Behind the formed skin of the robot's cargo door sits the structure that you are to design. x from the middle, y to the rear, z up from the ground, in mm; door shut.

- Hinge at (y −195, z 125): M6 ends of shoulder screws enter from both sides, with washers whose inner faces are at x ±99.1.
- Skin: its inside is flat at y −224.5. Two strips of 1 mm bonding tape, 40 × 340, at x ±66, hold it.
- Actuator beam across the door: two M6 at each end, at y −210.5, z 208.5 and 221.5. It pushes with 150 N.
- Inner lid: four M4 posts, 25 long, at x ±60, z 360 and 445.
- Latch striker: M6 post at x −21, z 281.

The body's front edges are at y −174; leave fingers 25 mm. The door swings out 60°. Someone may pull at its top, z 600, with 100 N while it is latched. 60 a year, outdoors.

Pulling at the top of the latched door is the worst case: 100 N × (600 − 281) mm = 32 N·m at the striker. A flat sheet would bend there, so the carrier is a shallow channel, laser-cut and bent from 3 mm aluminium 5052. With flanges 22 mm deep its section has about 825 mm³, and the stress is 39 MPa.

The web lies at y −223.5, one tape's thickness behind the skin, and runs from z 110 to 465 to back the full length of both strips. The flanges' outer faces stand at x ±99.1 against the hinge washers. They end at y −201.5, which leaves 27 mm for fingers.

Only at the foot do two lugs reach back to the hinge. The holes for hinge and beam are drilled in line after bending, so that both sides share one axis. Posts for lid and striker are pressed into the web, which also has a 70 mm hole at z 402. The part is powder coated.

CAD program (build123d, mm):

```python
"""Door carrier."""

from build123d import *

SIDES = {"Left": 1, "Right": -1}
X, Y, Z = Vector(1, 0, 0), Vector(0, 1, 0), Vector(0, 0, 1)
CLEAR = {3: 3.4, 4: 4.5, 5: 5.5, 6: 6.6}
STANDOFF = {3: 4.2, 4: 7.1, 5: 7.1, 6: 8.7}
PIN_L = 10
HINGE_WASHER = 1.6
SHEET = 3
CHASSIS_X = 109
HINGE = (-195, 125)
CARRIER_X, CARRIER_Z, CARRIER_FLANGE = CHASSIS_X + 1.7 - PIN_L - HINGE_WASHER, (110, 465), 22
LID_POSTS = [(s * 60, z) for s in (1, -1) for z in (360, 445)]
DOOR_PIN_Z = 215
BEAM_DEPTH = 18
BEAM_SCREW = 8
TONGUE = (6, 18, 8)
BEAM_PAIR = 13  # two screws at each end keep a beam from turning
LATCH_AT = (-60, 281)
STRIKER_AT = (-21, LATCH_AT[1])
DOOR_WALL = 3.5
DOOR_TAPE = (40, 340, 1)
DOOR_Y = -228
CARRIER_Y = DOOR_Y + DOOR_WALL + DOOR_TAPE[2]
DOOR_PIN = (CARRIER_Y + SHEET + BEAM_DEPTH + TONGUE[1], DOOR_PIN_Z)
DOOR_BEAM_SCREWS = [(DOOR_PIN[0] - TONGUE[1] - BEAM_SCREW, DOOR_PIN_Z + s * BEAM_PAIR / 2) for s in (1, -1)]


def along(point, way, x_dir=None):
    """The place at point whose z points along way; its y points up where it can."""
    way = Vector(way)
    return Plane(Vector(point), x_dir or (Z.cross(way) if abs(way.Z) < 0.99 else X), way).location


def outline(corners):
    """A polygon of corners (x, y, radius)."""
    with BuildSketch() as sketch:
        with BuildLine():
            Polyline(*(c[:2] for c in corners), close=True)
        make_face()
        for x, y, radius in corners:
            if radius:
                fillet(sketch.vertices().sort_by_distance((x, y, 0))[0], radius)
    return facing_up(sketch.face())


def facing_up(face):
    return face if face.normal_at().Z > 0 else -face


def bent(points, thickness, radius=None):
    """The section of sheet bent along points, lying to their left; the inside radius is one thickness unless given."""
    points, radius = [Vector(p) for p in points], radius or thickness
    lefts = [Z.cross(b - a).normalized() for a, b in zip(points, points[1:])]
    near, far = [], []
    for point, a, b in zip(points, [lefts[0], *lefts], [*lefts, lefts[-1]]):
        turn, moved = a.cross(b).Z, point + (a + b) * (thickness / (1 + a.dot(b)))
        radii = (0, 0) if abs(turn) < 1e-6 else (radius + thickness, radius) if turn > 0 else (radius, radius + thickness)
        near.append((point.X, point.Y, radii[0]))
        far.append((moved.X, moved.Y, radii[1]))
    return outline(near + far[::-1])


def prism(face, plane, start, end, mode=Mode.ADD):
    """Extrudes a face drawn in (y, z) for "x", (x, z) for "y" or (x, y) for "z" from start to end along that axis."""
    base, way = {"x": (Plane.YZ, X), "y": (Plane.XZ, Y), "z": (Plane.XY, Z)}[plane]
    extrude(Pos(way * start) * (base * face), end - start, dir=way, mode=mode)


def bore(points, way, diameter, depth):
    """Holes that enter at points, against way."""
    with Locations(*(along(p, way) for p in points)):
        Cylinder(diameter / 2, depth, align=(Align.CENTER, Align.CENTER, Align.MAX), mode=Mode.SUBTRACT)


def both_walls(places, x, diameter, depth):
    """Holes at (y, z) in the two walls whose outer faces lie at plus and minus x."""
    for side in SIDES.values():
        bore([(side * x, *p) for p in places], side * X, diameter, depth)


edge = CARRIER_Y + CARRIER_FLANGE
low, top = CARRIER_Z
lug = outline([(edge - 5, low, 0), (HINGE[0] + 11, low, 11), (HINGE[0] + 11, HINGE[1] + 9, 11), (edge - 5, HINGE[1] + 22, 0)])
with BuildPart() as part:
    prism(bent([(-CARRIER_X, edge), (-CARRIER_X, CARRIER_Y), (CARRIER_X, CARRIER_Y), (CARRIER_X, edge)], SHEET), "z", low, top)
    for side in SIDES.values():
        prism(lug, "x", side * (CARRIER_X - SHEET), side * CARRIER_X)
    both_walls([HINGE, *DOOR_BEAM_SCREWS], CARRIER_X, CLEAR[6], SHEET)
    bore([(x, CARRIER_Y, z) for x, z in LID_POSTS], -Y, STANDOFF[4], SHEET)
    bore([(STRIKER_AT[0], CARRIER_Y, STRIKER_AT[1])], -Y, STANDOFF[6], SHEET)
    bore([(0, CARRIER_Y, 402)], -Y, 70, SHEET)

result = part.part
```
